One motor of a flying 5 inch FPV quadcopter sits on this arm, lifting 15 N and turning at up to 30,000 rpm. Measured from the motor axis, with x pointing outward, M3 bolts clamp the arm between two plates at x -82.7 and -91.0; the plates cover it inboard of about -77. The motor is 28 mm across with M3 holes on 16 and 19 mm circles, and its shaft end stands 2.5 mm down, 7 mm across. The frame's centre lies at (-112.2, -4.4), where a key sends a tongue 4 mm wide and 7 mm long into the root, parallel to x with its tip at (-101.9, -1.4), and neighbouring arms meet this one on centre lines turned 33.1 degrees. A board screw passes at (-98.3, -1.5) and a cable tie at (-89.8, -7.9). A guard fixes in a 5.2 mm hole at (12, 0). It must insulate and be cheap to replace. Yearly need: 6,000.

Bending under thrust sizes the arm, and stiffness and insulation point to glass-epoxy laminate (G10), routed with its warp along the shank. At 5.5 mm thick, the worst section is 69 mm from the motor and 11.7 mm wide: 15 x 69/59 = 18 MPa, against about 350 at break. The tip rises about 0.7 mm, full throttle tilts the motor by less than 1 degree, and a crash that puts 350 x 59/69 = 299 N on the motor's end snaps the arm. Phenolic laminate also insulates and costs less, but it is too soft for flight: with about 7 GPa against 20, the tip would rise 2 mm and the motor tilt by some 2 degrees, and with about 120 MPa at break the arm would snap at 103 N. For that, G10 adds some weight: 17 g an arm against 12. The shank narrows to 9.4 mm near the motor, where the moment is small.

Each motor slot is two overlapping 3.2 mm holes, so both circles fit. A pocket 7.8 mm across and 3 mm deep clears the shaft end. The tip runs 18 mm past the axis, 4 mm beyond the motor's rim, to take knocks before the motor does.

The root is forked round the tongue with 0.05 mm a side and butts against its neighbours. Clamp holes are 3.1 mm, to limit swing. A notch beside them lets the cable tie through.

The model, in CadQuery:

```python
"""Arm A. Rear left and front right arm, about its motor axis. Every pocket faces its motor."""

import math
import cadquery as cq

ARM_T = 5.5  # glass-epoxy laminate (G10), warp along the shank
M3_HOLE = 3.2
M3_CLOSE_HOLE = 3.1  # in the arms
STACK_PITCH = 30.5
SMALL_STACK_PITCH = 20
MOTOR_X, MOTOR_Y = 91.5, 65
ARM_ANGLE = math.degrees(math.atan2(MOTOR_Y - STACK_PITCH / 2, MOTOR_X - STACK_PITCH / 2))
ARM_PLACE = cq.Location((MOTOR_X, MOTOR_Y, 0), (0, 0, 1), ARM_ANGLE)
BOLT_SPACING = 8.3
MOTOR_CIRCLES, MOTOR_HOLE = (16, 19), M3_HOLE  # 16 x 19 M3 base of 22xx and 23xx motors
POCKET_D, POCKET_DEPTH = 7.8, 3  # clears the motor's shaft end and clip
GUARD_HOLE_D, GUARD_HOLE_AT = 5.2, 12
KEY_W, KEY_L, KEY_R = 5, 12, 1.7  # across the waist, between the crotches, at the corners
TONGUE_W, TONGUE_L = 4, 7
ROOT_GAP = 0.05  # between neighbouring roots, and round the key's tongue in the fork
ROOT_W, ROOT_L = 12, 15  # how far the roots bear on each other along the two centre lines
ARM_TIP = (22.4, 0, 5.6)
ARM_FLANK = [(7.5, 10.4, 3), (0.5, 9, 16), (-8, 11.6, 4), (-21, 4.5, 28), (-69, 5.7, 60), (-86, 8.6, 10)]
WAIST_TIE = (20.6, -9.3, 115)
TIE_L, TIE_W = 4, 1.5
TIE_ROOM, TIE_NOTCH_L, TIE_NOTCH_R = 0.5, 8, 1.7  # the cable tie's notch: room round the tie, length, corner radius


def on_arm(x, y):
    """A point of the frame, as the arm in the +x +y quarter has it."""
    point = (ARM_PLACE.inverse * cq.Location((x, y, 0))).toTuple()[0]
    return point[0], point[1]


ALONG = cq.Vector(math.cos(math.radians(ARM_ANGLE)), math.sin(math.radians(ARM_ANGLE)), 0)
OUTER_BOLT = cq.Vector(STACK_PITCH / 2, STACK_PITCH / 2, 0) + ALONG * BOLT_SPACING
ARM_BOLT_HOLES = [on_arm(OUTER_BOLT.x, OUTER_BOLT.y), on_arm(STACK_PITCH / 2, STACK_PITCH / 2)]
ARM_BOARD_HOLE = on_arm(SMALL_STACK_PITCH / 2, SMALL_STACK_PITCH / 2)


def profile(corners):
    """A closed outline of straight lines, rounded at each corner."""
    outline = cq.Wire.makePolygon([cq.Vector(x, y, 0) for x, y, _ in corners], close=True)
    sketch = cq.Sketch().face(outline)
    for x, y, radius in corners:
        sketch = sketch.reset().vertices(cq.NearestToPointSelector((x, y, 0))).fillet(radius)
    return sketch.reset()


def tie_notch(x, y, angle):
    """Room for a cable tie, open to the arm's edge."""
    return (
        cq.Workplane("XY")
        .box(TIE_L + 2 * TIE_ROOM, TIE_NOTCH_L, ARM_T, centered=(True, True, False))
        .edges("|Z")
        .fillet(TIE_NOTCH_R)
        .translate((0, TIE_W / 2 + TIE_ROOM - TIE_NOTCH_L / 2, 0))
        .rotate((0, 0, 0), (0, 0, 1), angle)
        .translate((x, y, 0))
    )


def tongue(gap):
    """The key's corners in the +x +y quarter, gap outside it: crotch, both corners of the tongue's tip, waist."""
    across = cq.Vector(ALONG.y, -ALONG.x, 0)
    outer = cq.Vector(0, KEY_L / 2, 0) + ALONG * (TONGUE_L + gap) - across * gap
    inner = outer + across * (TONGUE_W + 2 * gap)
    crotch, waist = (tip - ALONG * ((tip.x - x) / ALONG.x) for tip, x in ((outer, 0), (inner, KEY_W / 2 + gap)))
    return [(0, crotch.y), (outer.x, outer.y), (inner.x, inner.y), (waist.x, waist.y)]


def arm_outline():
    """The root's rounded prongs lead it onto the key's tongue"""
    seam = ROOT_GAP / 2
    crotch, outer, inner, waist = tongue(ROOT_GAP)
    fork = [(seam, crotch[1] + seam * math.tan(math.radians(ARM_ANGLE)), 1), (*outer, KEY_R + ROOT_GAP), (*inner, KEY_R + ROOT_GAP),
            (*waist, KEY_R), (waist[0], seam, 1)]
    root = [(*on_arm(x, y), r) for x, y, r in [(seam, ROOT_L, 1), *fork, (ROOT_W, seam, 1)]]
    return profile([ARM_TIP, *ARM_FLANK, *root, *[(x, -y, r) for x, y, r in reversed(ARM_FLANK)]])


tie_x, tie_y, tie_angle = WAIST_TIE
arm = (
    cq.Workplane("XY")
    .placeSketch(arm_outline())
    .extrude(ARM_T)
    .cut(tie_notch(*on_arm(tie_x, -tie_y), 180 - tie_angle - ARM_ANGLE))
    .faces(">Z")
    .workplane(origin=(0, 0, ARM_T))
    .pushPoints(ARM_BOLT_HOLES)
    .hole(M3_CLOSE_HOLE)
    .pushPoints([ARM_BOARD_HOLE])
    .hole(M3_HOLE)
)
for circle_d in MOTOR_CIRCLES:
    arm = arm.polarArray(circle_d / 2, 45, 360, 4).hole(MOTOR_HOLE)
arm = (
    arm.pushPoints([(GUARD_HOLE_AT, 0)])
    .hole(GUARD_HOLE_D)
    .pushPoints([(0, 0)])
    .hole(POCKET_D, POCKET_DEPTH)
)

result = arm
```
